This housing joins the main drive of a SCARA arm to its carrier and holds the main shaft's upper bearing. Heights count upward from the carrier's face, angles from the robot's front.

- Carrier: 62 mm bore, 20 mm deep; on a 76 mm circle, six M6 taps every 60° from 30°, and two 8 mm dowels, 11 mm proud, at 120° and 300°.
- Bearing: 55 mm outside, from 3 to 20 mm.
- Shaft seal under it: 52 mm outside, 7 mm wide.
- Gear ring: 110 mm outside, 14 mm wide, seated at 93 mm, with twelve M5 on a 100 mm circle, the first at 0°. An 81 mm gear cup turns below it.
- Motor: face at 121 mm, flange 130 mm square, 110 mm pilot 6 mm long, four M8 on a 145 mm circle, the first at 45°.
- Peak torque 200 N m.
- The gear runs in grease, which must be refillable from outside.
- 1,200 a year, indoors.

Gear ring and motor pilot are both 110 mm, so one bore, 28 mm deep, centres them on each other. Below it an 88 mm cavity clears the turning gear cup by more than 3 mm. The seal sits in the 13 mm spigot that registers in the carrier, which leaves a 5 mm wall.

I cast it in A356 in sand; at this volume a die would not pay, and all seats are turned anyway. The neck is 108 mm across. Carried straight up, it would leave 1.5 mm outside the gear screws' blind holes, so it flares into the 140 mm square flange. The flange's corners are cut at 85 mm from the axis, with 8.5 mm of metal left beyond the motor's taps.

If friction failed, the two dowels would take 2.6 kN each, about 30 MPa on the aluminium over 11 mm. Their holes are reamed 8.04 mm, so the housing slips on. A grease plug, M12 × 1.5, goes through the neck.

The model, in FreeCAD:

```python
"""Shoulder housing."""

import math
import FreeCAD as App
import Part
from FreeCAD import Vector

DRAFT, RING_PRESS = 1, 0.02  # of castings; of outer rings and bushes in their seats
FLANGE_Z = (527, 547)
SHOULDER_TOP = 668
HOUSING_SQUARE, HOUSING_CORNER = 140, 85
SPIGOT_D, SPIGOT_L, HOUSING_FLOOR, HOUSING_CAVITY, HOUSING_PCD = 62, 13, 20, 88, 76
GEAR_D = 110
GEAR_PCD = 100
GEAR_SEAT = 28
GEAR_SCREW_COUNT = 12
HOUSING_PIN, HOUSING_PIN_DEPTH = (8, 20), 9  # two dowels; how deep they stand in carrier and arm
HOUSING_PIN_PLAY = 0.04
UPPER_BEARING = (30, 55, 17)
UPPER_BEARING_Z = 3
SEAL = (35, 52, 7)
MOTOR_PCD = 145
DOWNWARD, UPWARD = (0, 0, -1), (0, 0, 1)
COARSE = {5: 0.8, 8: 1.25}
TAP_DRILL = {5: 4.2, 8: 6.8}


def spin(points):
    """Revolves a half section of (radius, height) about z."""
    wire = Part.makePolygon([Vector(r, 0, z) for r, z in points + points[:1]])
    return Part.Face(wire).revolve(Vector(0, 0, 0), Vector(0, 0, 1), 360)


def drill(at, way, d, depth, kind="drill", blind=False, sunk=(), over=0):
    """Like holes: their mouths, the way they go in, and a counterbore or spot face (diameter, depth)."""
    top = -over  # metal that stands above the mouth
    side = [(sunk[0] / 2, top), (sunk[0] / 2, sunk[1]), (d / 2, sunk[1])] if sunk else [(d / 2, top)]
    side.append((d / 2, depth))
    if blind and kind == "tap":
        side += [(TAP_DRILL[d] / 2, depth), (TAP_DRILL[d] / 2, depth + 2 * COARSE[d])]
    if blind and kind == "ream":
        side += [(d / 2 - 0.1, depth), (d / 2 - 0.1, depth + 0.5)]
    point = side[-1][0] * math.tan(math.radians(20)) if blind else 0
    tool = spin([(0, top)] + side + [(0, side[-1][1] + point)])
    turn = App.Rotation(Vector(0, 0, 1), Vector(*way))
    return [tool.transformed(App.Placement(Vector(*p), turn).toMatrix()) for p in at]


def outline(radius, z):
    """The square flange with cut corners, as a closed outline round fixed corner centres."""
    a = HOUSING_SQUARE / 2 - 5
    b = (HOUSING_CORNER - 5) * math.sqrt(2) - a
    centres = [(a, b), (b, a), (-b, a), (-a, b), (-a, -b), (-b, -a), (b, -a), (a, -b)]
    arcs = []
    for k, (x, y) in enumerate(centres):
        ends = [polar(radius, 45 * k + turn) for turn in (0, 22.5, 45)]
        arcs.append([Vector(x + dx, y + dy, z) for dx, dy in ends])
    edges = []
    for arc, following in zip(arcs, arcs[1:] + arcs[:1]):
        edges.append(Part.Arc(*arc).toShape())
        edges.append(Part.LineSegment(arc[2], following[0]).toShape())
    return Part.Wire(edges)


def ring_of(radius, count, start=0):
    return [polar(radius, start + 360 * k / count) for k in range(count)]


def polar(radius, angle):
    return radius * math.cos(math.radians(angle)), radius * math.sin(math.radians(angle))


def level(points, z):
    return [(x, y, z) for x, y in points]


HOUSING_SCREWS, HOUSING_PINS = ring_of(HOUSING_PCD / 2, 6, 30), ring_of(HOUSING_PCD / 2, 2, 120)

height, flange = SHOULDER_TOP - FLANGE_Z[1], 34
neck_r, neck_h, flare_r = 54, 43, 78
plug_angle, plug_z = -80, 30
plug_r = neck_r - 2

ELBOW_PLUG_ANGLE = 45
GEAR_SCREW_GAP = ELBOW_PLUG_ANGLE % (360 / GEAR_SCREW_COUNT)  # half way between two gear screws; the elbow's grease plug lies in such a gap, clear of their holes
GEAR_SCREWS = ring_of(GEAR_PCD / 2, GEAR_SCREW_COUNT, GEAR_SCREW_GAP - 180 / GEAR_SCREW_COUNT)
MOTOR_SCREWS = ring_of(MOTOR_PCD / 2, 4, 45)

# The outside as cast: a neck that flares into a square flange with cut corners.
under = height - flange
form = spin([(0, 0), (neck_r, 0), (neck_r + 1, neck_h), (flare_r, under), (100, under), (100, height), (0, height)])
waist = [e for e in form.Edges
         if isinstance(e.Curve, Part.Circle) and abs(e.CenterOfMass.z - neck_h) < 1]
form = form.makeFillet(30, waist)
shrink = height * math.tan(math.radians(DRAFT))
form = form.common(Part.makeLoft([outline(5, height), outline(5 - shrink, 0)], True, True))

spigot = spin([(0, -SPIGOT_L), (SPIGOT_D / 2 - 0.82, -SPIGOT_L), (SPIGOT_D / 2 - 0.02, 0.8 - SPIGOT_L),
               (SPIGOT_D / 2 - 0.02, 0), (0, 0)])
body = form.fuse(spigot).removeSplitter()

# Bores for seal, bearing and gear, with their lead-in chamfers
seal_z = SEAL[2] - SPIGOT_L
seal_r = SEAL[1] / 2
bearing_r = (UPPER_BEARING[1] - RING_PRESS) / 2
mouth_r = UPPER_BEARING[1] / 2 + 0.8
bores = spin([
    (0, -SPIGOT_L),
    (seal_r + 0.8, -SPIGOT_L),
    (seal_r, 0.8 - SPIGOT_L),
    (seal_r, seal_z),
    (seal_r - 2, seal_z),
    (seal_r - 2, UPPER_BEARING_Z),
    (bearing_r, UPPER_BEARING_Z),
    (bearing_r, HOUSING_FLOOR - (mouth_r - bearing_r)),
    (mouth_r, HOUSING_FLOOR),
    (HOUSING_CAVITY / 2, HOUSING_FLOOR),
    (HOUSING_CAVITY / 2, height - GEAR_SEAT),
    (GEAR_D / 2, height - GEAR_SEAT),
    (GEAR_D / 2, height - 1),
    (GEAR_D / 2 + 1, height),
    (0, height),
])
body = body.cut(bores)

holes = drill(level(HOUSING_SCREWS, 0), UPWARD, 6.6, HOUSING_FLOOR)
holes += drill(level(HOUSING_PINS, 0), UPWARD, HOUSING_PIN[0] + HOUSING_PIN_PLAY,
               HOUSING_PIN[1] - HOUSING_PIN_DEPTH + 1, "ream", True)

# Taps for the motor, the circular spline and the grease plug.
x, y = polar(1, plug_angle)
holes += drill(level(MOTOR_SCREWS, height), DOWNWARD, 8, 17, "tap", True)
holes += drill(level(GEAR_SCREWS, height - GEAR_SEAT), DOWNWARD, 5, 13, "tap", True)
holes += drill([(x * (plug_r + 8), y * (plug_r + 8), plug_z)], (-x, -y, 0), 12,
               plug_r + 9 - HOUSING_CAVITY / 2, "tap", sunk=(27, 8), over=2)
for hole in holes:
    body = body.cut(hole)

result = body.removeSplitter()
Part.show(result)
```
